This part joins a servo motor to the ball screw of a vertical slide and holds the screw's upper bearings. 20 a year. Datum: the slide's top plate, on the screw axis, upward.

- Plate: bore 40 mm, 11 deep; four M6 threads on a 112 circle.
- Two angular contact bearings, 12 x 28 x 8 each, stand on that bore's floor. A 4 mm spacer and a lock nut, 22 across, follow.
- The screw's 10 mm end reaches 81 up.
- Motor: 70 mm pilot, four M6 on a 90 circle, shaft 19 x 35. Leave 5 mm between the shaft ends.
- Coupling: 40 across, from 59 to 109 up. Its clamp screws, at 66 and 102, lie 14 off the axis and need a key from one side.
- A flat guard, 50 x 94 mm, covers the key's opening: M4 threads at ±14, 6 up.
- Thrust up to 4,000 N either way; torque up to 7 Nm.

Motor, bearings and plate must share one axis, so the housing is turned and bored from 6061, then squared and drilled on the mill. The shaft ends set its height: 81 + 5 + 35 = 121 mm.

A 40 mm spigot, 10.8 long, centres it in the plate and carries the 28 mm bearing seat inside. A shoulder bored to 24 mm holds down the upper bearing's outer ring. Upward thrust goes through it into four M6 screws, 1,000 N each. At 5 mm above the foot's underside it would not clamp the ring: that is 16 mm above the floor of the plate's bore, just the height of two full-width bearings. Bearings made for pairing may each be 0.25 mm narrower, so the two could be 0.5 mm loose, and the screw would shift by that when the thrust reverses. So the shoulder lies 4.3 mm up, and when it rests on the bearings the foot stands 0.2 to 0.7 mm off the plate. Shims under the foot, 0.03 mm thinner than the gap measured there, then let the screws clamp the rings. They widen the 5 mm between the shaft ends to 5.7 at most; the coupling still holds 22 mm of the motor's shaft.

The body is a 76 mm cylinder with a 46 mm bore around the coupling. A 92 mm square foot, 12 thick, and head, 30 thick, take the screws. The foot's screws go in between the two flanges, and holes through the head let the driver reach them.

A window 34 x 66 mm gives access to the lower clamp screw. The upper one lies behind the head, so it has its own 9 mm hole.

The guard needs more than the foot and the head to lie on, 46 mm off the axis: the round body alone would leave a slot 14 mm wide down each side of it, little more than 30 mm from the turning coupling. So a raised frame, as large as the guard, surrounds the window from foot to head and reaches out to the guard. Its sides are 8 mm wide and shut both slots to fingers. The frame stands in the way of a lathe tool, so the body's outside is milled, not turned.

The part in CadQuery (millimetres):

```python
"""Z motor housing."""

import math
import cadquery as cq

BOTH = (-1, 1)
PITCH = {3: 0.5, 4: 0.7, 5: 0.8, 6: 1, 8: 1.25, 10: 1.5, 12: 1.75, 20: 2.5}
CLEAR = {3: 3.4, 4: 4.5, 5: 5.5, 6: 6.6, 8: 9, 10: 11}
LEAD_IN = 0.5
PLAY = 0.04  # off a pilot or a slip-fit shaft
BEARING = {"6004": (20, 42, 12, 27), "6000": (10, 26, 8, 15.1), "7001": (12, 28, 8, 17.1), "15TAC47": (15, 47, 15, 27)}
FLANGE_SQ = 92
FLANGE_R = 4
GEAR_PCD = 112
MOTOR_PILOT = 70
MOTOR_PCD = 90
LANTERN_H, LANTERN_D, LANTERN_FOOT, LANTERN_HEAD, LANTERN_BORE, LANTERN_PILOT, LANTERN_SINK = 121, 76, 12, 30, 46, 40, 11
LANTERN_WINDOW = (34, 66, 6.5)
LANTERN_WINDOW_Z = 52
LANTERN_FRAME = (50, 94, 2)  # round the window, as large as the guard
LANTERN_NIP = 0.7  # full-width bearings hold the foot this far off the plate, and shims fill the gap
KEY_HOLE = (14, 102)
PANE_SCREWS = [(s * 14, 6) for s in BOTH]
KEY_HOLE_D = 9


def bolt_circle(d):
    a = d / math.sqrt(2) / 2
    return [(i * a, j * a) for i in BOTH for j in BOTH]


def slab(width, depth, radius, height, plane="XY", z=0):
    """A plate with rounded corners, its sketch centred at height z."""
    return (
        cq.Workplane(plane, origin=(0, 0, z))
        .rect(width, depth)
        .extrude(height)
        .edges("|Z" if plane == "XY" else "|X")
        .fillet(radius)
    )


def turned(profile):
    return cq.Workplane("XZ").polyline(profile).close().revolve(360, (0, 0), (0, 1))


def drill(face, points, d, depth):
    """Holes down from the face's workplane."""
    return face.pushPoints(points).circle(d / 2).extrude(-depth)


def tapped(face, points, m, depth):
    """Blind threads, drilled four pitches deeper."""
    pilot = drill(face, points, round(m - PITCH[m] + 0.01, 1), depth + 4 * PITCH[m])
    return drill(face, points, m, depth).union(pilot)


def spigot(d, length):
    """A pilot under z = 0 for a bore of d."""
    r = (d - PLAY) / 2
    return turned([(0, 0), (0, -length), (r - LEAD_IN, -length), (r, LEAD_IN - length), (r, 0)])


def lantern_bore():
    """From the bearings' seat up to the motor's pilot."""
    r, z0, z1, pilot = BEARING["7001"][1] / 2, 0.2 - LANTERN_SINK, 2 * BEARING["7001"][2] - LANTERN_SINK - LANTERN_NIP, MOTOR_PILOT / 2
    return [(r + LEAD_IN, z0), (r, z0 + LEAD_IN), (r, z1), (12, z1), (12, z1 + 4), (LANTERN_BORE / 2, z1 + 4), (LANTERN_BORE / 2, LANTERN_H - 4), (pilot, LANTERN_H - 4),
            (pilot, LANTERN_H - LEAD_IN), (pilot + LEAD_IN, LANTERN_H)]


bore = lantern_bore()
bottom = cq.Workplane("XY")
top = cq.Workplane("XY", origin=(0, 0, LANTERN_H))
side = cq.Workplane("YZ", origin=(FLANGE_SQ / 2, 0, 0))

housing = (
    slab(FLANGE_SQ, FLANGE_SQ, FLANGE_R, LANTERN_FOOT)
    .union(cq.Workplane("XY").circle(LANTERN_D / 2).extrude(LANTERN_H))
    .union(slab(FLANGE_SQ, FLANGE_SQ, FLANGE_R, LANTERN_HEAD, z=LANTERN_H - LANTERN_HEAD))
    .union(slab(*LANTERN_FRAME, FLANGE_SQ / 2, "YZ", LANTERN_FRAME[1] / 2))  # meets the guard, so no finger gets in beside it
    .union(spigot(LANTERN_PILOT, -bore[0][1]))
    .cut(turned([(0, bore[0][1]), *bore, (0, LANTERN_H)]))
    .cut(slab(*LANTERN_WINDOW, LANTERN_D, "YZ", LANTERN_WINDOW_Z))
    .cut(drill(side, [KEY_HOLE], KEY_HOLE_D, FLANGE_SQ / 2))  # for the key to the coupling's upper screw
    .cut(drill(bottom, bolt_circle(GEAR_PCD), CLEAR[6], -LANTERN_H))  # through the head too, for the driver
    .cut(tapped(top, bolt_circle(MOTOR_PCD), 6, 14))
    .cut(tapped(side, PANE_SCREWS, 4, 9))
)

result = housing
```
